- Pivot of hair cutting scissors, and the user's means of setting how firmly the blades press together.
- From the top down, on one axis: a nylon cup washer (5.0 mm bore, 0.5 mm floor with a 3.7 mm hole) in a 6.4 mm recess; a 2.2 mm blade with a 3.5 mm bore, which turns on the screw; a 2.2 mm blade tapped M3 x 0.35, which holds it; a 3.5 mm clearance hole.
- The cup must grip the screw's head.
- Turning the screw must always change the clamp force, 7 to 20 N, so nothing may bottom first.
- A nylon pellet, 1.58 mm across and 3.1 mm long, lies across the thread inside the tapped blade, to hold the setting.
- Screwdriver tip: 0.8 x 4 mm.
- Side load: 162 N between the blades.
- Wet use; 4,000 a year.

It is a bearing and a thread in one, so it is turned from 420 stainless, hardened, and ground on the journal.

The 5.1 mm head grips the 5.0 mm cup, and its 1 mm slot takes the screwdriver. The journal is 3.46 mm across, for 0.04 mm of play, and 2.2 mm long. With the washer's floor above the blade it stops 0.5 mm short of the tapped blade, so the head always clamps.

A relief, 2.5 mm across and 0.8 mm wide, ends the thread cleanly. It is a weak section: 162 N x 1.8 mm over 1.53 mm³ gives 190 MPa, low for hardened steel. The thread runs to 5.3 mm, 0.4 mm past the blade.

The 1.5 mm cross hole is 4 mm under the head, mid-way along the engaged thread. It is 0.08 mm smaller than the pellet and so holds it. It leaves the weakest section, which needs a test.

The model, in FreeCAD:

```python
"""Tension screw."""

import math

import FreeCAD as App
import Part
from FreeCAD import Vector

PIVOT_BORE = 3.5
PIVOT_THREAD = 3
PELLET_HOLE, PELLET_AT = 1.5, -4  # in the middle of the engaged thread
HEAD_D = 5.1
HEAD_SIDE, HEAD_DOME = 1, 0.4
SLOT_WIDTH, SLOT_DEPTH = 1, 0.8
JOURNAL_D, JOURNAL_LENGTH = PIVOT_BORE - 0.04, 2.2  # ends short of the tapped blade, so the head clamps
RELIEF_D, RELIEF_WIDTH = 2.5, 0.8
SCREW_LENGTH, SCREW_CHAMFER = 5.3, 0.25


def screw_profile():
    """Radius and height, from the top of the head to the end of the thread; z = 0 is under the head."""
    head, journal, relief, thread = HEAD_D / 2, JOURNAL_D / 2, RELIEF_D / 2, PIVOT_THREAD / 2
    neck = -JOURNAL_LENGTH - RELIEF_WIDTH
    dome_radius = (head**2 + HEAD_DOME**2) / (2 * HEAD_DOME)
    top = HEAD_SIDE + HEAD_DOME
    dome_middle = top - dome_radius + math.sqrt(dome_radius**2 - (head / 2) ** 2)
    dome = Part.Arc(Vector(0, 0, top), Vector(head / 2, 0, dome_middle), Vector(head, 0, HEAD_SIDE))
    points = [
        (head, HEAD_SIDE),
        (head, 0),
        (journal, 0),
        (journal, journal - thread - JOURNAL_LENGTH),
        (thread, -JOURNAL_LENGTH),
        (relief, -JOURNAL_LENGTH),
        (relief, neck),
        (thread, neck),
        (thread, SCREW_CHAMFER - SCREW_LENGTH),
        (thread - SCREW_CHAMFER, -SCREW_LENGTH),
        (0, -SCREW_LENGTH),
        (0, top),
    ]
    outline = Part.makePolygon([Vector(r, 0, z) for r, z in points])
    return Part.Face(Part.Wire([dome.toShape()] + outline.Edges))


slot = Part.makeBox(
    2 * HEAD_D,
    SLOT_WIDTH,
    2 * SLOT_DEPTH,
    Vector(-HEAD_D, -SLOT_WIDTH / 2, HEAD_SIDE + HEAD_DOME - SLOT_DEPTH),
)
pellet_hole = Part.makeCylinder(
    PELLET_HOLE / 2, 2 * PIVOT_THREAD, Vector(-PIVOT_THREAD, 0, PELLET_AT), Vector(1, 0, 0)
)

screw = screw_profile().revolve(Vector(0, 0, 0), Vector(0, 0, 1), 360)
result = screw.cut(slot).cut(pellet_hole)
Part.show(result)
```
